- Frame half of a folding arm joint on a spraying drone. Two corners mirror the other two, and one part should serve all four: 1,200 a year.
- Datum: centre of the joint face, +X along the open arm, +Y toward the hinge.
- It sits between two decks 46 mm apart, on four M4 bolts in a 36 mm square centred at x = -27.
- Hinge pin: 8 mm, upright at (0, 36). The arm's eye with its bushes is 32 mm high and 11 mm in radius.
- Lock: a swing bolt with an eye 7 mm thick and 14 mm across turns on a 6 mm dowel at (-24, -36).
- The arm folds 130° toward +Y; its heel then lands on a face at y = 23. An M8 × 1 plunger at (-14.3, 31.4) drops behind it from above.
- Loads: 3 kN at the lock, 3 kN at the pin, 83 N m from lift on the joint face. Mud and spray.

Seen along the pin, every feature has the same outline: body, hinge ears, plunger boss and lock lug. That suits an extrusion in 6061-T6, cut to 46 mm. At 1,200 a year the die replaces most of the milling.

The mill then cuts a 32.2 mm slot for the arm's eye, which leaves 0.2 mm of play and two ears 6.9 mm thick. Each ear takes 1.5 kN, or 1,500 / (8 × 6.9) = 27 MPa under the pin. A 7.4 mm slot takes the swing bolt, and the 5.98 mm hole grips its dowel.

The body is open at the back. Its side walls are 9 mm thick at the rear bolts and 3 mm between the bolts. The front wall is 5 mm, with a 24 mm lightening bore.

Turned over, the fork fits the mirrored corner. For that reason both ears have the plunger's thread.

CAD program (CadQuery, mm):

```python
"""Fork."""

import math
import cadquery as cq

CLEAR = {3: 3.4, 4: 4.5, 5: 5.5, 6: 6.6}  # clearance holes
CORE = 46  # between the decks
DECK_IN = CORE / 2
FORK_L, FORK_MIDDLE, FORK_WALL, FORK_CHANNEL, FORK_BOLTS = 50, -27, 5, 28, 36
FORK_BORE = 24
PIN_Y = 36
PIN_D = 8
EAR_R = 10
LUG_SLOT = 32.2
CATCH_AT, CATCH_ANGLE, CATCH_THREAD, CATCH_BOSS = 15, 198, 8, 6.5  # from the pin: a plunger drops behind the folded arm's heel
DOWEL_HOLE = 5.98
LOCK_X, LOCK_Y, LOCK_H, LOCK_R, LOCK_SLOT = -24, -36, 20, 8, 7.4


def polar(radius, degrees):
    return radius * math.cos(math.radians(degrees)), radius * math.sin(math.radians(degrees))


def grid(dx, dy):
    return [(x, y) for x in (-dx / 2, dx / 2) for y in (-dy / 2, dy / 2)]


CORNER_BOLTS = [(FORK_MIDDLE + x, y) for x, y in grid(FORK_BOLTS, FORK_BOLTS)]


def both_sides(half):
    """Corners (x, y) of an outline from those of its +Y half."""
    return half + [(x, -y) for x, y in reversed(half)]


FORK_ROOM = both_sides([(-FORK_WALL, FORK_CHANNEL / 2 - 1), (-15, FORK_CHANNEL / 2), (-15, DECK_IN - 3), (-41, DECK_IN - 3), (-41, FORK_CHANNEL / 2), (-FORK_L - 12, FORK_CHANNEL / 2)])
EAR_ROOT = -26
CATCH_X, CATCH_Y = polar(CATCH_AT, CATCH_ANGLE)
CATCH_XY = (CATCH_X, PIN_Y + CATCH_Y)


def hull(circles, points):
    """The outline of a lug: straight flanks from two points round circles (x, y, radius), anticlockwise."""
    stops = [(*points[0], 0), *circles, (*points[1], 0)]
    touches = []
    for (ax, ay, ar), (bx, by, br) in zip(stops, stops[1:]):
        normal = math.degrees(math.atan2(by - ay, bx - ax) - math.acos((ar - br) / math.hypot(bx - ax, by - ay)))
        (adx, ady), (bdx, bdy) = polar(ar, normal), polar(br, normal)
        touches.append(((ax + adx, ay + ady), (bx + bdx, by + bdy)))
    lug = cq.Workplane("XY").moveTo(*points[0])
    for (_, b), (c, _) in zip(touches, touches[1:]):
        lug = lug.lineTo(*b).tangentArcPoint(c, relative=False)
    return lug.lineTo(*points[1]).close()


# the fork's body with its ears and the lock's lug
body = (
    cq.Workplane("XY")
    .box(FORK_L, CORE, CORE)
    .translate((-FORK_L / 2, 0, 0))
    .edges("|Z and <X")
    .fillet(3)
    .edges("|Z and >X and <Y")
    .fillet(2)
)
ears = hull([(0, PIN_Y, EAR_R), (*CATCH_XY, CATCH_BOSS)], [(0, DECK_IN), (EAR_ROOT, DECK_IN)]).extrude(DECK_IN, both=True)
lug = hull([(LOCK_X, LOCK_Y, LOCK_R)], [(LOCK_X - LOCK_R - 3, -DECK_IN), (LOCK_X + LOCK_R + 3, -DECK_IN)]).extrude(DECK_IN, both=True)

room = (
    cq.Workplane("XY", origin=(0, 0, -CORE))
    .polyline(FORK_ROOM)
    .close()
    .extrude(2 * CORE)
    .edges("|Z")
    .edges(">X or >Y or <Y")
    .fillet(5)
)
ear_slot = cq.Workplane("XY", origin=(0, DECK_IN + 20, 0)).box(2 * FORK_L, 40, LUG_SLOT)
lock_slot = cq.Workplane("XY", origin=(LOCK_X, -DECK_IN - 20, 0)).box(FORK_L, 40, LOCK_SLOT)
lock_ends = cq.Workplane("XZ", origin=(LOCK_X, -DECK_IN, 0)).pushPoints([(0, LOCK_H / 2 + 10), (0, -LOCK_H / 2 - 10)]).rect(FORK_L, 20).extrude(40)
bore = cq.Workplane("YZ").circle(FORK_BORE / 2).extrude(2 * FORK_WALL, both=True)

fork = (
    body.union(ears)
    .union(lug)
    .cut(room)
    .cut(ear_slot)
    .cut(lock_slot)
    .cut(lock_ends)
    .cut(bore)
    .copyWorkplane(cq.Workplane("XY", origin=(0, 0, DECK_IN)))
    .pushPoints(CORNER_BOLTS)
    .hole(CLEAR[4])
    .pushPoints([(0, PIN_Y)])
    .hole(PIN_D)  # H7
    .pushPoints([CATCH_XY])
    .hole(CATCH_THREAD)  # M8 x 1 in both ears, so that a fork serves left and right
    .pushPoints([(LOCK_X, LOCK_Y)])
    .hole(DOWEL_HOLE)  # the dowel is pressed in
)

result = (
    fork.faces(">Z")
    .edges("%CIRCLE")
    .filter(lambda e: abs(e.radius() - PIN_D / 2) < 1e-6)
    .chamfer(0.4)
)
```
